The electronics of an outdoor robot lie under one large lid. Design the seal between lid and hull.

Datum: the lid's centre.
- The lid is 6 mm aluminium plate with twelve sides: 429 long and 226 wide at its ends, and 332 wide over the middle 270. The slopes between start 189 from the centre.
- The seat follows that edge and is at least 13 wide all round. It is made of several welded and screwed pieces, so expect small steps.
- Eight screws, at (±100, ±157) and (±152, ±137), have 6 mm shoulders that stop the lid 4 mm above the seat. Across each end there is no screw for 274 mm.
- The screws are only lightly tightened.

It must keep out driving rain and mud, and survive being opened for service. 100 robots a year.

Few screws and a thin lid call for a very soft seal. Solid rubber squeezed this far would bow the lid between the screws, so I take closed-cell EPDM foam, which yields easily and soaks up no water.

It is 6 mm thick and is squeezed to 4, by a third. That gives it 2 mm with which to follow steps in the seat and some bow of the lid's ends. The screws' shoulders set the squeeze, so nobody can crush it.

The band is 16 wide, about 17 on the slopes, and its outer edge follows the lid's. The eight holes are 6.2, close round the shoulders, with foam on both sides of each.

It is die-cut in one piece from sheet. That wastes the middle, but leaves no glued joint to open.

CAD program (CadQuery, mm):

```python
"""Lid gasket, not yet squeezed. x and y run from the lid's centre, z from the ground; the seat lies at z = 396."""

import cadquery as cq

HULL_OUT = 110
HULL_TOP = 396
SKIN = 3
BODY_IN = 163
BODY_FLAT = 134
BODY_FACET = 188
LID_END = 215
GASKET_FREE = 6
GASKET_W = 16
RIM_W = 12


def grid(xs, ys):
    return [(x, y) for x in xs for y in ys]


def pair(half, middle=0):
    return middle - half, middle + half


LID_SPOTS = grid(pair(152), pair(137)) + grid(pair(100), pair(BODY_IN - RIM_W / 2))


def lid_outline(inset=0):
    """A plate of the gasket's thickness in the lid's outline, round at all corners but those of the two ends."""
    flank, bulge = HULL_OUT + SKIN - inset, BODY_IN + SKIN - inset
    half = [(LID_END - 0.5 - inset, flank), (BODY_FACET + 1 - inset / 2, flank), (BODY_FLAT + 1 - inset / 2, bulge)]
    half += [(-x, y) for x, y in half[::-1]]
    return (
        cq.Workplane("XY", origin=(0, 0, HULL_TOP))
        .polyline(half + [(x, -y) for x, y in half[::-1]])
        .close()
        .extrude(GASKET_FREE)
        .edges("|Z")
        .edges("not(<X or >X)")
        .fillet(6)
    )


holes = cq.Workplane("XY", origin=(0, 0, HULL_TOP)).pushPoints(LID_SPOTS).circle(6.2 / 2).extrude(GASKET_FREE)

result = lid_outline().cut(lid_outline(GASKET_W)).cut(holes)
```
